- One side of a robot's upper arm, on the side that isn't driven. Datum: shoulder axis; s runs to the elbow, t toward the arm's back.
- Shoulder: turns on a flanged bearing, 15 x 24 x 5 mm, flange 26 x 1.1 mm against the plate's inner face.
- Elbow: holds a 5.98 mm pin at s 200, t 0.
- Two spacer bars, 5 mm across with M3 threads, join it to the opposite side at s 43.5 and 154.5, t 0.
- A sheet cover straddles the back edge at t 55, with M3 screws at s 53 and 143, t 51.
- A fixed turret cheek lies 4.5 mm outside the plate's inner face.
- A fixed buffer, 14 mm across, stands 26.4 mm from the shoulder, 26.5° below forward. It must stop the arm 87° forward of upright.
- Two more fixed things cross the plate's plane, and the plate must clear them as it swings from 2° behind upright to 87° forward: a switch barrel, 8 mm across, 30 mm from the shoulder and 45° below rearward, and a motor lead, 3 mm across, 24 mm from the shoulder and 70° below rearward.
- The arm pair carries 2.4 N m at the shoulder. The elbow pin also loads this side with up to 130 N along s.
- Quantity: 400 a year, for indoor use.

Even if this side took the whole 2.4 N m, the stress would be low. I cut two windows, 70 x 25 mm, which leave strips 17 and 18 mm wide. Their centres are about 42 mm apart, so each carries 2.4 / 0.042 = 57 N. The pin's 130 N runs mostly through the front strip. Even at its screw holes that makes only about 5 MPa.

The plate is 3 mm 6061-T6, laser cut, with the seats milled. That leaves 1.5 mm to the cheek and 1.3 mm of straight hole under the M3 countersinks.

The bearing seat is 23.99 mm for a light press. The elbow hole is 6.00 mm, a sliding fit on the pin, so the pin needs no press. Both have a lead-in on the inner face.

The front edge has a hollow of 20 mm radius next to the shoulder. The buffer lands inside it at 87°, so soft material meets a wide curve and not a corner.

CAD program (build123d, mm):

```python
"""Left upper plate."""

import math
from build123d import *

LEFT = -1
HIGH = (Align.CENTER, Align.CENTER, Align.MAX)


def polar(r, angle):
    return (r * math.cos(math.radians(angle)), r * math.sin(math.radians(angle)))


def handed(points, way):
    """A right-hand plate is drawn from its own outer side, so its second coordinate runs the other way."""
    return [(p[0], -way * p[1], *p[2:]) for p in points]


CLEAR = {3: 3.4, 4: 4.5, 5: 5.5}
SINK = {3: 6.8, 4: 9.0, 5: 11.2}  # ISO 10642 heads
lead_in = 0.3
edge_break = 0.3  # cut on a piece that is too long for the tumbler
tight = 0.01  # a bearing's interference in its seat, N7
upper_length = 200
side_od = 24
pin_d = 6
side_seat = side_od - tight
plate_t = 3
window_w = 25
upper_front, upper_back = -5, 55
upper_edge = [(0, 0, 17), (28, upper_front - 20, -20), (170, upper_front - 14, -14), (203, 4, 25), (212, 31, 7), (202, 42, -3.5), (194, upper_back - 4, 4), (9, upper_back - 8, 8)]
upper_windows = [(61, 24.5, 70), (147, 24.5, 70)]
upper_standoffs = [(43.5, 0), (154.5, 0)]
upper_cover_screws = [(53, 51), (143, 51)]


def on(points, z=0):
    return [Pos(p[0], p[1], z) for p in points]


def under(points, z=0):
    return [place * Rot(180, 0, 0) for place in on(points, z)]


def drill(places, d, depth):
    with Locations(*places):
        Cylinder(d / 2, depth, align=HIGH, mode=Mode.SUBTRACT)


def sink(places, d):
    with Locations(*places):
        Cone(0, d / 2, d / 2, align=HIGH, mode=Mode.SUBTRACT)


def countersunk(places, size, depth, d=None):
    drill(places, d or CLEAR[size], depth)
    sink(places, SINK[size])


def seat(places, d, depth):
    drill(places, d, depth)
    with Locations(*places):
        Cone(d / 2, d / 2 + lead_in, lead_in, align=HIGH, mode=Mode.SUBTRACT)


def belt(circles, way=LEFT):
    """The outline that runs anticlockwise round circles (x, y, r); a negative r is a hollow."""
    circles = handed(circles, way)[::-way]
    lines = []
    for (x0, y0, r0), (x1, y1, r1) in zip(circles, circles[1:] + circles[:1]):
        out = math.degrees(math.atan2(y1 - y0, x1 - x0) - math.acos((r0 - r1) / math.hypot(x1 - x0, y1 - y0)))
        lines.append((Vector(x0, y0) + polar(r0, out), Vector(x1, y1) + polar(r1, out)))
    with BuildSketch() as outline:
        with BuildLine():
            for (start, end), (following, _) in zip(lines, lines[1:] + lines[:1]):
                Line(start, end)
                TangentArc(end, following, tangent=end - start)
        make_face()
    return outline.sketch


def link_plate(edge, windows, standoffs, cover_screws, way, broken=False):
    """The plate before its bearing and pin seats are cut, drawn with the outer face up."""
    extrude(belt(edge, way), plate_t)
    with BuildSketch() as slots:
        for s, t, length in handed(windows, way):
            with Locations((s, t)):
                SlotOverall(length, window_w)
    extrude(slots.sketch, plate_t, mode=Mode.SUBTRACT)
    if broken:
        chamfer(edges().filter_by(Plane.XY), edge_break)
    countersunk(on(handed(standoffs, way), plate_t), 3, plate_t)
    drill(on(handed(cover_screws, way), plate_t), 3, plate_t)


with BuildPart() as plate:
    link_plate([*upper_edge, (-15, 27, -12)], upper_windows, upper_standoffs, upper_cover_screws, LEFT)
    seat(under([(upper_length, 0)]), pin_d, plate_t)
    seat(under([(0, 0)]), side_seat, plate_t)

result = plate.part
```
